One hose brings air to a therapy glove, and five tubes take it on to the digits. The part splits the flow inside a wrist housing.

Datum: middle of the housing's underside, x toward the fingers.

- It stands at z = 1.8 in a nest 9.3 x 54.3 mm and 1.8 mm deep, centred at x = -3.
- Four tubes leave forward at y = +/-7.5 and +/-22.5, and one backward at y = 22.5. All are 5 x 3 mm.
- The 7 x 4 mm hose arrives from the rear at y = -22.5. It gets tugged, and a 2.5 mm cable tie may be used on it.
- All axes lie at z = 7.5.
- Tubes and hose are soft, plasticised PVC, and are pushed on by hand.
- A lid 1.4 mm thick closes the top, its upper face no higher than z = 13.5. Its hollow spigot, 6.1 x 51.1 mm with a taper of 0.6 degrees, reaches 2.8 mm down into the part.
- Pressure from -50 to 100 kPa.
- 30,000 a year.

Plasticiser from soft PVC can craze ABS and its blends under stress, and barbs are always under stress. Rigid PVC stands it, and takes solvent cement at the lid.

The part is an open box, 9 x 54 x 10 mm with 1.4 mm walls, so a core can hollow it from above. At 100 kPa the long wall, 8.6 mm high and held by floor and lid, sees about 0.1 x 8.6² / (2 x 1.4²) = 2 MPa.

All six barbs lie in one plane at z = 7.5. The mould parts there, and a slide on each side carries the airway pins. The box tapers 0.6 degrees both ways from that plane.

Tube barbs are 6 mm long, with a ridge 0.8 mm over the bore. The hose's is 10 mm long with two ridges 1.2 mm over, and leaves room behind them for a tie. Airways of 1.4 and 2.4 mm leave 1 mm of wall in the stems. The foot's edge has a 1 mm radius, and the inside floor 0.7 mm.

The part in build123d (millimetres):

```python
"""Distributor. One chamber with the hose's barb and five for the digits; of rigid PVC, which the tubes' plasticiser does not craze."""

import math
from build123d import *

DRAFT = 1
RIB_DRAFT = 0.6
TUBE_BORE = 3
HOSE_BORE = 4
BARB_L = 6
BARB_OVER = 0.8
RIDGE_L = 2.5
HOSE_BARB_L, HOSE_BARB_OVER, HOSE_AIRWAY = 10, 1.2, 2.4
MANIFOLD_WALL = 1.8
PORT_Z = 7.5
FRONT_PORTS, REAR_PORT = (22.5, 7.5, -7.5, -22.5), 22.5
CHAMBER_X, CHAMBER_L, CHAMBER_W, CHAMBER_H, CHAMBER_WALL = -3, 9, 54, 10, 1.4
CHAMBER_EDGE = 1  # round its foot, which leaves a straight land in the nest
DIGIT_AIRWAY = 1.4


def outline(points):
    """A face through corners (x, y) or (x, y, radius)."""
    with BuildSketch() as sketch:
        turn = sum(a[0] * b[1] - a[1] * b[0] for a, b in zip(points, [*points[1:], points[0]]))
        Polygon(*[tuple(p[:2]) for p in points][:: 1 if turn > 0 else -1], align=None)
        for radius in dict.fromkeys(p[2] for p in points if p[2:]):
            corners = sketch.vertices()
            fillet([min(corners, key=lambda v: math.dist((v.X, v.Y), p[:2])) for p in points if p[2:] == (radius,)], radius)
    return sketch.face()


def lean(height, angle=DRAFT):
    return height * math.tan(math.radians(angle))


def turned(points):
    """A solid of revolution about x, from corners (x, r)."""
    with BuildPart() as solid:
        with BuildSketch():
            add(outline(points))
        revolve(axis=Axis.X)
    return solid.part


def barb(bore=TUBE_BORE, length=BARB_L, over=BARB_OVER, ridges=1):
    """A barb along x from its flared root, for a tube of that bore."""
    stem, ridge = bore / 2 + 0.2, (bore + over) / 2
    teeth = [point for k in range(ridges, 0, -1) for x in [length - k * RIDGE_L] for point in ((x, stem), (x, ridge), (x + 0.5, ridge))]
    return turned([(-1, 0), (-1, stem + 0.25), (0, stem + 0.25), (1, stem), *teeth, (length, bore / 2 + 0.05), (length, 0)])


def hose_barb():
    return barb(HOSE_BORE, HOSE_BARB_L, HOSE_BARB_OVER, 2)


def core_pin(d, length, draft=RIB_DRAFT):
    """A drafted airway along x, widest at its mouth x = 0."""
    return turned([(0, 0), (0, d / 2), (-length, d / 2 - lean(length, draft)), (-length, 0)])


CHAMBER_TOP = MANIFOLD_WALL + CHAMBER_H
FRONT_BARBS = [Pos(CHAMBER_X + CHAMBER_L / 2, y, PORT_Z) for y in FRONT_PORTS]
THUMB_BARB, HOSE_BARB = (Pos(CHAMBER_X - CHAMBER_L / 2, y, PORT_Z) * Rot(0, 0, 180) for y in (REAR_PORT, -REAR_PORT))

with BuildPart() as chamber:
    with BuildSketch(Plane.XY.offset(PORT_Z)):
        with Locations((CHAMBER_X, 0)):
            middle = RectangleRounded(CHAMBER_L, CHAMBER_W, 2)
    extrude(amount=CHAMBER_TOP - PORT_Z, taper=RIB_DRAFT)
    extrude(chamber.faces().sort_by(Axis.Z)[0], amount=PORT_Z - MANIFOLD_WALL, taper=RIB_DRAFT)
    fillet(chamber.edges().group_by(Axis.Z)[0], CHAMBER_EDGE)
    with Locations(*FRONT_BARBS, THUMB_BARB):
        add(barb())
    with Locations(HOSE_BARB):
        add(hose_barb())
    with BuildSketch(Plane.XY.offset(CHAMBER_TOP)):
        with Locations((CHAMBER_X, 0)):
            RectangleRounded(CHAMBER_L - 2 * CHAMBER_WALL, CHAMBER_W - 2 * CHAMBER_WALL, 0.8)
    extrude(amount=CHAMBER_H - CHAMBER_WALL, dir=(0, 0, -1), taper=RIB_DRAFT, mode=Mode.SUBTRACT)
    fillet(chamber.faces().filter_by(Plane.XY).sort_by(Axis.Z)[1].edges(), CHAMBER_WALL / 2)
    with Locations(*[p * Pos(BARB_L) for p in (*FRONT_BARBS, THUMB_BARB)]):
        add(core_pin(DIGIT_AIRWAY, BARB_L + 2, 0), mode=Mode.SUBTRACT)
    with Locations(HOSE_BARB * Pos(HOSE_BARB_L)):
        add(core_pin(HOSE_AIRWAY, HOSE_BARB_L + 2), mode=Mode.SUBTRACT)

result = chamber.part
```
